- The job: one tread of the boarding steps on a field robot.
- It spans two upright side plates whose inner faces are 350 mm apart, and is joined to both.
- At tread height each side plate is at least 110 mm wide, front to back.
- Load: a 100 kg person carrying a 20 kg crate, 1,200 N at mid-span.
- Muddy boots, rain and washing down; water must not stand in it.
- Needed: 40 a year.

A flat 3 mm strip would bend under a boot, so I fold both long edges down. The result is a channel 76 mm deep from front to back, 20 mm high and 350 mm long. Its section modulus is about 620 mm³. With 1,200 N at mid-span and the ends taken as free to turn, the moment is 105 N m and the stress about 170 MPa, against 235 MPa for S235. The welded ends bring it lower.

The folds point down, so the channel holds no water and the foot meets a rounded edge. Laser cutting and two equal bends need no tooling. Plain painted sheet is slippery under a wet or muddy boot, so I stick a coarse grit strip, 60 mm wide and 340 mm long, along the 64 mm flat. It goes on after welding and painting, before anyone steps on the tread, and stops 5 mm short of each side plate to clear the welds. A strip that has worn smooth or lifted is replaced. The grip of even a new strip in mud is still to be tested.

The part in OpenSCAD (millimetres):

```openscad
// Step tread.

$fn = 96;

FLOOR_T = 3;
STEP_WIDTH = 350;

FLAT_X0 = 8;
FLAT_X1 = 72;
BEND_R = FLOOR_T;  // inside radius
FLANGE = 14;       // straight length below the bend
eps = 0.01;

// Filled section with top corners of radius r about the bend centres.
module section(r, bottom) {
    hull() {
        for (x = [FLAT_X0, FLAT_X1])
            translate([x, -BEND_R]) circle(r);
        translate([FLAT_X0 - r, bottom])
            square([FLAT_X1 - FLAT_X0 + 2 * r, FLANGE / 2]);
    }
}

module profile() {
    bottom = -BEND_R - FLANGE;
    difference() {
        section(BEND_R + FLOOR_T, bottom);
        section(BEND_R, bottom - eps);
    }
}

// after painting, a grit strip of 60 x 340 is stuck on the top flat
translate([0, STEP_WIDTH, 0])
    rotate([90, 0, 0])
        linear_extrude(STEP_WIDTH)
            profile();
```
